The calibration screw of a bottle-top dispenser lies under the place where the user's palm presses with up to 50 N, and needs a flush cover that the laboratory can lever out with a blade and press back in. The cover lies in a recess 40 mm across and 2 mm deep, on a ledge between 24.2 and 30.6 mm in diameter; measured down from that ledge, a central hole narrows to 24 mm and ends in a sharp lower edge at 4.5 mm, the screw's face rises to 7 mm and its 16 mm wide blade to 4 mm, and outside the ledge a groove 1 mm deep leaves room for the tool. It is autoclaved in place at 121 °C, and 8,000 are made a year.

A disc with snap tabs is enough, moulded in one piece in PP, which bears the autoclave and lets the tabs bend repeatedly. It is 39.7 mm across, for 0.15 mm of play a side, and 2 mm thick, to lie flush. A palm load spread over the hole gives about 1.24 × 50 / (π × 2²) = 5 MPa.

Two tabs, each 30° of a ring, reach 6.4 mm down. They pass outside the screw's blade and end 0.6 mm above its face at its highest setting. Their catches reach 0.35 mm under the hole's lower edge. Taken as a flat strip, a tab strains by 1.5 × 1.1 × 0.35 / 4.85² = 2.5% as it snaps in. The catches slope at 45°, so levering releases them without a separate latch.

A notch 5 mm wide in the rim admits the blade, and is cut 2 mm further in through the lower half of the thickness, so the blade can lift from beneath. A small flat on the rim keeps the gate's remnant clear of the recess.

The model, in build123d:

```python
"""Adjustment cover."""

from build123d import *

HOLDER_H = 17
ADJUST_THREAD = (-1, 10.5)
COVER_R, COVER_T, COVER_HOLE, TAB_T, TAB_LENGTH, TAB_ANGLE, NOTCH_W, NOTCH_DEPTH = 20, 2, 24, 1, 6.4, 30, 5, 2
COVER_FLAT = COVER_R - 0.6  # room for the gate's vestige
SUBTRACT = Mode.SUBTRACT
UP = (Align.CENTER, Align.CENTER, Align.MIN)


def outline(plane, *points):
    """A closed outline on a plane; a third number rounds that corner."""
    with BuildSketch(plane) as sketch:
        Polygon(*[p[:2] for p in points], align=None)
        for p in points:
            if len(p) == 3:
                fillet(sketch.vertices().sort_by_distance((*p[:2], 0))[0], p[2])
    return sketch.sketch


def front(y):
    """The upright plane that lies y before the cover's axis, towards -Y."""
    return Plane.XZ.offset(y)


tab, catch = COVER_HOLE / 2 - 0.1, ADJUST_THREAD[1] - HOLDER_H + COVER_T + 0.1
with BuildPart() as cover:
    Cylinder(COVER_R - 0.15, COVER_T, align=UP)
    split(bisect_by=front(COVER_FLAT), keep=Keep.BOTTOM)
    for middle in (0, 180):  # two springy tabs, which catch at 45 degrees
        hook = outline(Plane.XZ.rotated((0, 0, middle - TAB_ANGLE / 2)), (tab - TAB_T - 0.1, 0), (tab, 0), (tab, catch), (tab + 0.45, catch - 0.45),
                       (tab + 0.45, catch - 0.8), (tab - 0.1, -TAB_LENGTH), (tab - TAB_T + 0.1, -TAB_LENGTH))
        revolve(hook, Axis.Z, TAB_ANGLE)
    with Locations((0, COVER_R, 0)):  # notch to lever it out, undercut for the blade
        Box(NOTCH_W, 2 * NOTCH_DEPTH, 2 * COVER_T, mode=SUBTRACT)
        Box(NOTCH_W, 4 * NOTCH_DEPTH, COVER_T, mode=SUBTRACT)

result = cover.part
```
